Wanted: 1,500 a year of a soft edge for the plastic bumper of a floor-cleaning robot, to spare furniture and the bumper's own foot and rear ends. Taking the point on the floor midway between the bumper's widest places as datum, its face follows half an oval, 356 mm ahead and 299 mm to each side, leans by 2% (at its rear ends it rounds inward above 84 mm), has its foot 14 mm above the floor and ends 3 mm ahead of the datum; screw heads 10 mm across stand on each side, 34 mm ahead of it, 44 and 80 mm up. The robot knocks into things daily on wet floors, and its nose dips 8 mm over lift gaps, where a soft edge may brush the floor. A push of 34 N starts the bumper back on its springs, and 2 mm further on it stops the robot.

EPDM stands water, detergent and scuffing, and gives where hard plastic would chip. The skirt is one band round the bumper, glued on, 21 mm high and up to 7 mm thick. It hangs 4 mm below the bumper's foot, to 10 mm above the floor, so at a lift gap the dip leaves it 2 mm clear of the ground. Hung to 5 mm above the floor, it would be pressed 3 mm into the ground there and couldn't fold, being nearly as thick as it would hang deep: in rubber with a modulus of 4 N/mm2, squeezing 100 mm of its length by 3 mm takes about 4 x 3/9 x 640 = 850 N. It would prop up the nose, and its drag would push the bumper back and stop the robot.

At each rear end a flat upright climbs to 86 mm and stands 3 mm beyond the bumper's cut edge. It is 24 mm wide, which leaves 5 mm to the screw heads, and thins from 4.5 to 3.5 mm toward its top. Its back is straight, so it ends where the bumper begins to round inward: at 86 mm it stands off by a few tenths of a millimetre at most, which the glue fills. At 92 mm its top edge would stand about 1 mm off and could be caught and peeled.

The outside has upright ribs, 5 mm apart and 1.2 mm deep. They run the way the press opens, so band and uprights come out of one two-part mould without slides. Moulded to the bumper's curve, the band lies on it without strain while the glue sets.

CAD program (CadQuery, mm):

```python
"""Skirt. The front is -x and z = 0 is the floor; the brief's datum lies at x = -30."""

from math import cos, radians, sin, tan
import cadquery as cq

BUMPER_PLAN = (-30, 356, 356, 299, 2.2, 2.2)
BUMPER_FOOT = 14
BUMPER_TILT = 2.3
BUMPER_PROFILE = [(0, 86), (1.5, 94), (6, 101), (14, 107), (26, 114), (40, 120), (54, 125), (68, 129)]  # inset, height at x = 0
SKIRT_FOOT, SKIRT_TOP, SKIRT_THICK, SKIRT_RIB, SKIRT_END = 10, 31, 7, 5, (-54, 86)  # the foot stays clear when the nose dips 8; the uprights end where the bumper rounds inward
SIDES = (-1, 1)


def steps(start, stop, count):
    return [start + (stop - start) * k / count for k in range(count + 1)]


def oval_radius(bearing, nose, tail, half, ahead, astern):
    c, s = cos(radians(bearing)), abs(sin(radians(bearing)))
    long, n = (nose, ahead) if c < 0 else (tail, astern)
    return ((abs(c) / long) ** n + (s / half) ** n) ** (-1 / n)


def polar(r, bearing, z):
    return cq.Vector(r * cos(radians(bearing)), -r * sin(radians(bearing)), z)


def oval_points(plan, inset=0):
    """Round an outline (widest at, nose, tail, half width, fullness ahead and astern), drawn in by inset."""
    middle, nose, tail, half, ahead, astern = plan
    return [polar(oval_radius(a, nose - inset, tail - inset, half - inset, ahead, astern), a, 0) + cq.Vector(middle, 0, 0) for a in range(0, 360, 6)]


def bumper_half_width(x, z):
    middle, nose, _, half, ahead, _ = BUMPER_PLAN
    out = (BUMPER_PROFILE[0][1] + x * tan(radians(BUMPER_TILT)) - z) * 0.02
    return (half + out) * (1 - (abs(x - middle) / (nose + out)) ** ahead) ** (1 / ahead)


def skirt_plan():
    """The face that lies on the bumper, from end to end."""
    inset = -0.02 * (BUMPER_PROFILE[0][1] - (BUMPER_FOOT + SKIRT_TOP) / 2 - 6)
    return cq.Edge.makeSpline(oval_points(BUMPER_PLAN, inset)[15:46])


def skirt_upright(side):
    x, top = SKIRT_END
    plan = lambda z, thick: [(x, bumper_half_width(x, z), z), (BUMPER_PLAN[0], bumper_half_width(-30, z), z), (BUMPER_PLAN[0], bumper_half_width(-30, z) + thick, z), (x, bumper_half_width(x, z) + thick, z)]
    return cq.Solid.makeLoft([cq.Wire.makePolygon([cq.Vector(p[0], side * p[1], p[2]) for p in plan(z, thick)], close=True) for z, thick in ((SKIRT_TOP - 1, 4.5), (top, 3.5))])


inner = skirt_plan()
ribs = round(inner.Length() / SKIRT_RIB / 2) * 2
outer = [inner.positionAt(t) + inner.tangentAt(t).cross(cq.Vector(0, 0, -1)) * (SKIRT_THICK - 1.2 * (k % 2)) for k, t in enumerate(steps(0, 1, 2 * ribs))]
outline = cq.Wire.assembleEdges([inner, *cq.Wire.makePolygon([inner.positionAt(0), *outer, inner.positionAt(1)]).Edges()])

skirt = (
    cq.Workplane("XY")
    .newObject([outline])
    .toPending()
    .extrude(SKIRT_TOP - SKIRT_FOOT, clean=False)
    .translate((0, 0, SKIRT_FOOT))
)
for side in SIDES:
    skirt = skirt.union(skirt_upright(side), clean=False)

result = skirt
```
